A pool robot is lifted by its pump head, so something must stop the head from pulling out of the cover. That is this part's job. It goes on the lower end of the head's inlet neck and turns with it. Datum: the neck's axis and end face, z up.

The neck is 59.6 mm outside and 55 inside. Three bosses with 2.4 mm pilot holes stand inside it, on a 25 mm radius at 90°, 210° and 330°. A loose washer, 63 × 73.4 × 1.5 mm, lies on the part round the neck. It bears upward on the cover's sleeve, a ring from 32.9 to 35.3 mm radius whose end is at z +2.0.

Lifting puts 110 N on the washer. The pump draws 48 L/min up through the neck, and a 12 mm test finger must not reach the impeller. Chlorinated water. We need 60,000 a year.

The load sits at about 34 mm radius and the screws at 25, so the disc bends round its screws. At 3.2 mm thick in ABS, with only a third of the circle at the screw heads working, the stress is 6 × 110 × 6.4 / (58 × 3.2²) = 7 MPa, far below yield. Each of the three screws carries 37 N.

The disc is 77 mm across. A rim 1 mm high keeps the washer centred and stays below its 1.5 mm, so only the washer rubs. Three small pegs fit inside the neck with 0.2 mm to spare and centre the plate before the screws go in.

The opening is 41 mm wide, crossed by three 2 mm bars with 9 mm between them, which stops the test finger. About 1,100 mm² stays open, so the water passes at 0.7 m/s. A plain two-plate mould makes it.

The part in CadQuery (millimetres):

```python
"""Bottom plate. Keeps the head on the cover, and fingers from the impeller.."""

import math
import cadquery as cq

THIN = 2.5  # head and small mouldings
DRAFT = 1
CLEAR = 3.2
SWIVEL_R = 33
NECK_R = 30
NECK_SCREW_R = 25
RETAINER_T = 3.2
THRUST_WASHER = (63, 73.4, 1.5)  # bore, outside, thickness


def lean(height, draft=DRAFT):
    return abs(height) * math.tan(math.radians(draft))


def polar(radius, angle):
    return radius * math.cos(math.radians(angle)), radius * math.sin(math.radians(angle))


NECK_SCREWS = [polar(NECK_SCREW_R, a) for a in (90, 210, 330)]

seat = THRUST_WASHER[1] / 2 + 0.2
outer = SWIVEL_R + 5.5
bore = NECK_SCREW_R - 4.5
inset = lean(RETAINER_T)

plate = (
    cq.Workplane("XZ")
    .polyline([
        (bore, -RETAINER_T),
        (outer - inset, -RETAINER_T),
        (outer, 0),
        (SWIVEL_R + 5.45, 1),  # rim round the thrust washer
        (seat + 0.3, 1),
        (seat, 0),
        (bore - inset, 0),
    ])
    .close()
    .revolve(360, (0, 0, 0), (0, 1, 0))
)

for y in (-11, 0, 11):
    bar = (
        cq.Workplane("XY", origin=(0, y, 0))
        .rect(2 * NECK_SCREW_R - 4, 2)
        .workplane(offset=-RETAINER_T)
        .rect(2 * NECK_SCREW_R - 4 - 2 * inset, 2 - 2 * inset)
        .loft(ruled=True)
    )
    plate = plate.union(bar)

# pilots in the neck
pilot = cq.Solid.makeCone(1.1, 1, 2)
plate = plate.union(
    cq.Workplane("XY")
    .polarArray(NECK_R - THIN - 1.3, 30, 360, 3)
    .eachpoint(lambda loc: pilot.moved(loc))
)

plate = plate.cut(
    cq.Workplane("XY", origin=(0, 0, -RETAINER_T))
    .pushPoints(NECK_SCREWS)
    .circle(CLEAR / 2)
    .extrude(RETAINER_T)
)

result = plate
```
